- Heights are from the thrust collar of a fixed 1.0 mm steel pin, on which this pinion runs in a servo's gearbox. A cover stops it at 2.3 mm.
- It carries, and must turn with, an aluminium input wheel that lies from 0.2 to 0.8 mm.
- It drives a 23-tooth aluminium wheel at 2.875:1: module 0.3, 20°, profile shift -0.45, axis 4.62 mm away, teeth from 1.15 to 2.05 mm.
- Torque 27 mN m at stall; speed up to 17,700 rpm.
- Greased and sealed in. Axial float of about 0.2 mm is wanted.
- We need 1,500 a year.

Eight teeth give the ratio. A profile shift of +0.35 fits the 4.62 mm centres and brings the root circle to 1.86 mm. Over a 1.015 mm bore that leaves 0.42 mm of wall, so the pinion is made of 16MnCr5 and case hardened for wear on pin and teeth.

The hob cuts the full length in one pass. At the lower end the teeth are then turned down from 3.21 to 2.7 mm, which makes a 0.6 mm long spline with a shoulder. The input wheel is pressed on it up to that shoulder. The spline carries the torque without a key, for which there is no room.

The full teeth are 1.3 mm long and cover the driven wheel, but for 0.05 mm when the pinion floats down. A 0.1 mm thrust collar at each end, 1.8 mm across, keeps the teeth off pin collar and cover. The overall length is 2.1 mm, which leaves the 0.2 mm float.

The part in build123d (millimetres):

```python
"""First pinion. z = 0 is its shoulder, 0.8 mm above the pin's thrust collar when the pinion is in the middle of its float."""

import math
from build123d import *

EDGE_BREAK = 0.1
DECK = 12.8
GEAR_FLOOR = 18.1  # the floor that the pin stands on, above the servo's bottom face
MESHES = [
    (0.3, 8, 0.35, 21, -0.35),
    (0.3, 8, 0.35, 23, -0.45),
    (0.3, 14, 0.2, 40, -0.2),
    (0.3, 12, 0.2, 41, 0.6),  # shifted in favour of the aluminium wheel
    (0.4, 10, 0.4, 41, -0.5),
]
PINIONS = [dict(module=m, teeth=z, shift=x) for m, z, x, _, _ in MESHES]
PRESSURE_ANGLE = 20
BACKLASH = 0.01
PIN_PLAY = 0.015
PIN_D = 1.5
FIRST_PIN_D = 1
PIN_TOP = 23.1
PINS = {
    1: dict(d=FIRST_PIN_D, base=GEAR_FLOOR, foot=0.95, top=20.35),
    2: dict(d=PIN_D, base=GEAR_FLOOR, foot=0.95, top=PIN_TOP),
    4: dict(d=PIN_D, base=DECK, foot=2.5, top=PIN_TOP),
}
PINS[3] = PINS[2]
GEARS = {
    1: dict(shoulder=19.05, way=1, nose=0.1, wheel=0.6, teeth=1.3, hub=0.1, seat_d=2.7, hub_d=1.8),  # the cover reaches over its hub
    2: dict(shoulder=20.3, way=1, nose=1.05, wheel=0.9, teeth=1.75, hub=0.15, seat_d=4.1, hub_d=2.2),
    3: dict(shoulder=20.9, way=-1, nose=0.15, wheel=1.15, teeth=2.45, hub=0.1, seat_d=3.5, hub_d=2.6),
    4: dict(shoulder=18.45, way=-1, nose=0.15, wheel=2.1, teeth=5.3, hub=0.1, seat_d=3.9, hub_d=3),
}
ON_BASE = (Align.CENTER, Align.CENTER, Align.MIN)


def polar(origin, distance, angle):
    return (origin[0] + distance * math.cos(math.radians(angle)), origin[1] + distance * math.sin(math.radians(angle)))


def involute(angle):
    return math.tan(angle) - angle


def tip_d(gear):
    return gear["module"] * (gear["teeth"] + 2 + 2 * gear["shift"])


def root_d(gear):
    return gear["module"] * (gear["teeth"] - 2.5 + 2 * gear["shift"])


def pinion_length(n):
    return sum(GEARS[n][width] for width in ("nose", "wheel", "teeth", "hub"))


def pinion_bore(n):
    return PINS[n]["d"] + PIN_PLAY


def tooth_flank(gear, outside=None, inside=None):
    """Radius and half angle of a tooth at its root, and at the foot, middle and tip of its involute."""
    module, teeth, pressure = gear["module"], gear["teeth"], math.radians(PRESSURE_ANGLE)
    base, tip, root = module * teeth / 2 * math.cos(pressure), (outside or tip_d(gear)) / 2, (inside or root_d(gear)) / 2
    at_base = (math.pi / 2 + 2 * gear["shift"] * math.tan(pressure) - BACKLASH / module) / teeth + involute(pressure)
    half = lambda r: math.degrees(at_base - involute(math.acos(min(base / r, 1))))
    foot = base if base > root + 0.02 else root
    return [(r, half(r)) for r in (root, foot, (foot + tip) / 2, tip)]


def toothed(gear, outside=None, inside=None):
    """The outline of a spur gear with a tooth on +X; outside and inside cut its teeth short."""
    root, foot, middle, tip = tooth_flank(gear, outside, inside)
    pitch = 360 / gear["teeth"]
    with BuildSketch(mode=Mode.PRIVATE) as outline:
        with BuildLine():
            for k in range(gear["teeth"]):
                point = lambda level, side, tooth=k: polar((0, 0), level[0], tooth * pitch + side * level[1])
                for side in (-1, 1):
                    if foot != root:
                        Line(point(root, side), point(foot, side))
                    ThreePointArc(point(foot, side), point(middle, side), point(tip, side))
                ThreePointArc(point(tip, -1), point(tip, 0), point(tip, 1))
                ThreePointArc(point(root, 1), point(root, 0, k + 0.5), point(root, -1, k + 1))
        make_face()
    return outline.sketch


def mouth(part, z, diameter):
    """The round edges of that diameter at height z."""
    return [e for e in part.edges().filter_by(GeomType.CIRCLE) if abs(e.center().Z - z) < 1e-4 and abs(2 * e.radius - diameter) < 1e-4]


n = 1

gear = GEARS[n]
with BuildPart() as pinion:
    extrude(toothed(PINIONS[n]), amount=gear["teeth"], dir=(0, 0, 1))
    extrude(toothed(PINIONS[n], gear["seat_d"]), amount=gear["wheel"], dir=(0, 0, -1))
    # The spline's end is chamfered, to lead it into the wheel
    seat, end = gear["seat_d"] / 2, -gear["wheel"]
    with BuildSketch(Plane.XZ):
        Polygon((seat - 2 * EDGE_BREAK, end - EDGE_BREAK), (seat + EDGE_BREAK, end - EDGE_BREAK), (seat + EDGE_BREAK, end + 2 * EDGE_BREAK), align=None)
    revolve(axis=Axis.Z, mode=Mode.SUBTRACT)
    # A thrust collar at each end keeps the teeth off the case
    with Locations((0, 0, -gear["wheel"] - gear["nose"])):
        Cylinder(gear["hub_d"] / 2, pinion_length(n), align=ON_BASE)
    Hole(pinion_bore(n) / 2)
    chamfer(mouth(pinion, end - gear["nose"], pinion_bore(n)), EDGE_BREAK)

result = pinion.part
```
